- Job: seals the hatch of a battery bay under a robot mower against wet grass and water jets (IP25). The owner opens the hatch now and then to change the battery.
- Datum: the middle of the bay.
- Bay rim, facing down: opening 71.5 x 166.2 mm, outside 76.3 x 171.0 mm.
- Hatch: flat, with a locating lip 68.6 x 163.3 mm outside, corner radius 3, that enters the bay.
- Four screw bosses, 8.6 mm across, at ±22 and ±89.15 mm, stop the hatch 1.9 mm from the rim. The seal must pass inside them.
- The hatch is a ribbed plastic plate, so the seal must press softly.
- 20,000 a year.

The bosses fix the gap at 1.9 mm, so the seal only has to fill it, softly enough not to bow the hatch between its screws. Closed-cell EPDM sponge does that. I take it 3 mm thick: squeezed to 1.9, it gives up 37% of its height, which leaves room for an uneven rim.

A flat ring of one thickness needs no mould; a steel-rule die cuts it from sheet.

The inside is 68.8 x 163.5 mm, so the hatch's lip centres the ring with 0.1 mm to spare on each side. The outside is 75.0 x 169.7 mm, which just reaches the screw bosses. That makes the ring 3.1 mm wide, of which 1.75 mm bears on the bay's rim. The corners have a radius of 3 mm to follow the lip.

The model, in FreeCAD:

```python
"""Battery gasket. The middle of the bay is at x = -79, y = 16.35, not at the origin."""

import FreeCAD as App
import Part
from FreeCAD import Vector

BAY_X = (-114.3, -43.7)
BAY_Y = (-66.3, 99)
BAY_GASKET = 3
BAY_GASKET_EDGES = (-0.9, 2.2)


def bay_block(by, corner):
    """The bay outline moved outward, as a block with rounded upright edges."""
    block = Part.makeBox(
        BAY_X[1] - BAY_X[0] + 2 * by,
        BAY_Y[1] - BAY_Y[0] + 2 * by,
        BAY_GASKET,
        Vector(BAY_X[0] - by, BAY_Y[0] - by, 0),
    )
    upright = [e for e in block.Edges if abs(e.CenterOfMass.z - BAY_GASKET / 2) < 1e-6]
    return block.makeFillet(corner, upright)


gasket = bay_block(BAY_GASKET_EDGES[1], 3).cut(bay_block(BAY_GASKET_EDGES[0], 3))

result = gasket
Part.show(result)
```
